A setter pulls this sliding block outward to free the lock of a robot tool changer. It runs on a radial shoulder screw; distances are from the changer's axis, heights from the screw's. The shoulder is 4.96 mm thick. A spacer and magnet, 9 mm wide, lie under the 9 mm head, from 47.5 to 50.5 mm, and the head ends at 54.5 mm. A 7.4 mm coil spring, 14 mm free at 1.05 N/mm, pushes inward from the spacer. The block's inner end stops on the rim at 25 mm when latched, rides at 28 mm and may be pulled to 29 mm. It holds a 2 x 8 mm latch dowel 7.4 mm up, 3 mm proud, and a 2 x 12 mm guide dowel 5.5 mm down, 7 mm proud. A 9 mm hose fitting stands 20 degrees to one side. The coupled tool half, also 25 mm in radius, starts 9.2 mm up. The block also carries a 4 mm round switch. Stay within 70 mm radius and 8.8 mm below the screw. It must take a 100 N knock; 1,000 a year.

The hose fitting comes within about 4.3 mm of the block's centre line at the rim, so the first 10 mm is a nose only 8 mm wide. Behind it the block widens to 12 mm for the fingers. It is 32 mm long, covers the screw head, and reaches 61 mm when pulled.

A stepped bore does three jobs. The inner 13.5 mm runs on the shoulder at 5 mm. An 8 mm bore holds the spring, about 5 N latched and 9.5 N pulled. A 9.5 mm cup clears the magnet and head, and its step meets the spacer at the end of the pull.

The latch dowel has only 0.9 mm of metal above it, too thin for a press fit. Both dowels are therefore bonded into 2.03 mm holes, 5 mm deep. The switch lies in a 4.2 mm slot with a 3.6 mm mouth, which keeps it in. Shallow grooves on both sides give grip. The block is milled from 7075-T6 and hard anodised, since it slides on steel.

The model, in CadQuery:

```python
"""Latch block. x runs outward from its inner end, which stands 25 to 29 mm from the changer's axis; z = 0 is the screw's axis."""

from math import radians, tan
import cadquery as cq

OUTER_D = 50
OUTER_R = OUTER_D / 2
EDGE = 0.3
SINK = 0.2
REAM_STOCK, REAM_RUN_OUT = 0.2, 0.7
LATCH_STROKE = 3
LATCH_PULL = 1
LATCH_R = OUTER_R + LATCH_STROKE
BLOCK_L, BLOCK_W, BLOCK_H, BLOCK_TOP = 32, 12, 17.5, 9.7
BLOCK_BOTTOM = BLOCK_TOP - BLOCK_H
BLOCK_HEEL, BLOCK_EDGE = 2.3, 0.25
NOSE_L, NOSE_W, NOSE_BLEND = 10, 8, 2
NOSE_DROP, LATCH_PIN_Z = 0.4, 7.4
SENSOR_D, SENSOR_MOUTH, SENSOR_Z, SENSOR_FROM = 4.2, 3.6, 7.5, 9.5  # C-slot for a 4 mm round cylinder switch
SENSOR_FLOOR, SENSOR_ROUND = 5.6, 1.5
GRIP_FIRST, GRIP_PITCH, GRIP_COUNT, GRIP_W, GRIP_L, GRIP_DEPTH = 18.7, 3.5, 4, 1.5, 11.3, 0.25
LABEL_X, LABEL_Z, LABEL_L, LABEL_W = 20.5, -4.4, 18, 4
CUP_D = 9.5
SPRING_BORE_D, SPRING_SEAT_X = 8, 13.5  # up to the spring's seat the block runs on the greased shoulder
DOWEL_D, GUIDE_PIN_Z = 2, -5.5
LATCH_PIN_L = 8
DOWEL_HOLE_D = DOWEL_D + 0.03  # with room for retaining compound
DOWEL_GRIP = LATCH_PIN_L - LATCH_STROKE
SHOULDER_D = 5
SHOULDER_L = 30
SHOULDER_DEPTH = 4.5
SHOULDER_SEAT_R = OUTER_R - SHOULDER_DEPTH
MAGNET_T = 2
SPACER_T = 1
HEAD_X = SHOULDER_SEAT_R + SHOULDER_L - LATCH_R
SPACER_X = HEAD_X - MAGNET_T - SPACER_T
CUP_X = SPACER_X - LATCH_PULL

GRIPS = [GRIP_FIRST + k * GRIP_PITCH for k in range(GRIP_COUNT)]


def inner_end(z):
    """A place at height z on the block's inner end, looking out of the block."""
    return cq.Plane(origin=(0, 0, z), xDir=(0, 0, 1), normal=(-1, 0, 0))


def outer_end(z):
    """A place at height z on the block's outer end, looking out of the block."""
    return cq.Plane(origin=(BLOCK_L, 0, z), xDir=(0, 0, 1), normal=(1, 0, 0))


def hole(place, d, depth, mouth=0.0, point=180):
    """What a drill takes out below the given place, with a 45 degree lead-in at the mouth and the drill's point."""
    r = d / 2
    tip = r * tan(radians(90 - point / 2))
    lead_in = [(r, -mouth), (r + mouth, 0)] if mouth else [(r, 0)]
    cutter = (
        cq.Workplane("XZ")
        .polyline([(0, 0), (0, -depth - tip), (r, -depth), *lead_in])
        .close()
        .revolve(360, (0, 0, 0), (0, 1, 0))
    )
    return cutter.val().moved(place.location)


def block_plan():
    """The latch block from above: a narrow nose, blended into the grip."""
    return (
        cq.Workplane("XY")
        .moveTo(0, 0)
        .lineTo(0, NOSE_W / 2 - BLOCK_EDGE)
        .lineTo(BLOCK_EDGE, NOSE_W / 2)
        .lineTo(NOSE_L - NOSE_BLEND, NOSE_W / 2)
        .tangentArcPoint((NOSE_L, BLOCK_W / 2), relative=False)
        .lineTo(BLOCK_L - BLOCK_EDGE, BLOCK_W / 2)
        .lineTo(BLOCK_L, BLOCK_W / 2 - BLOCK_EDGE)
        .lineTo(BLOCK_L, 0)
        .mirrorX()
    )


block = (
    cq.Workplane("XY", origin=(0, 0, BLOCK_BOTTOM))
    .box(BLOCK_L, BLOCK_W, BLOCK_H, centered=(False, True, False))
    .faces(">Z")
    .edges()
    .chamfer(BLOCK_EDGE)
    .intersect(block_plan().extrude(BLOCK_H, both=True))
)

# The nose slopes away from the tool half, and the heel is chamfered
block = block.cut(
    cq.Workplane("XZ")
    .polyline([(0, BLOCK_TOP - NOSE_DROP), (NOSE_L, BLOCK_TOP), (0, BLOCK_TOP)])
    .close()
    .extrude(BLOCK_W, both=True)
)
block = block.cut(
    cq.Workplane("XZ")
    .polyline([(BLOCK_L - BLOCK_HEEL, BLOCK_BOTTOM), (BLOCK_L, BLOCK_BOTTOM), (BLOCK_L, BLOCK_BOTTOM + BLOCK_HEEL)])
    .close()
    .extrude(BLOCK_W, both=True)
)

# Stepped bore for screw head, spring and shoulder
block = (
    block.cut(hole(outer_end(0), CUP_D, BLOCK_L - CUP_X, SINK))
    .cut(hole(outer_end(0), SPRING_BORE_D, BLOCK_L - SPRING_SEAT_X))
    .cut(hole(inner_end(0), SHOULDER_D, BLOCK_L, EDGE))
)

# Sensor slot
mouth = (
    cq.Workplane("XY", origin=(BLOCK_L, 0, SENSOR_FLOOR))
    .slot2D(2 * (BLOCK_L - SENSOR_FROM) + SENSOR_MOUTH, SENSOR_MOUTH)
    .extrude(BLOCK_H)
    .faces("<Z")
    .edges()
    .fillet(SENSOR_ROUND)
)
block = block.cut(hole(outer_end(SENSOR_Z), SENSOR_D, BLOCK_L - SENSOR_FROM, point=140)).cut(mouth)

# Blind reamed dowel holes in the nose
for z in (LATCH_PIN_Z, GUIDE_PIN_Z):
    block = block.cut(hole(inner_end(z), DOWEL_HOLE_D, DOWEL_GRIP, SINK)).cut(
        hole(inner_end(z), round(DOWEL_HOLE_D - REAM_STOCK, 1), DOWEL_GRIP + REAM_RUN_OUT, point=140)
    )

# Grip grooves on both sides, and the label pocket on one
for side in (1, -1):
    block = block.cut(
        cq.Workplane("XZ", origin=(0, side * BLOCK_W / 2, 0))
        .pushPoints([(x, BLOCK_TOP) for x in GRIPS])
        .slot2D(2 * GRIP_L, GRIP_W, 90)
        .extrude(side * GRIP_DEPTH)
    )
block = block.cut(
    cq.Workplane("XZ", origin=(LABEL_X, BLOCK_W / 2, LABEL_Z))
    .slot2D(LABEL_L, LABEL_W)
    .extrude(GRIP_DEPTH)
)

result = block
```
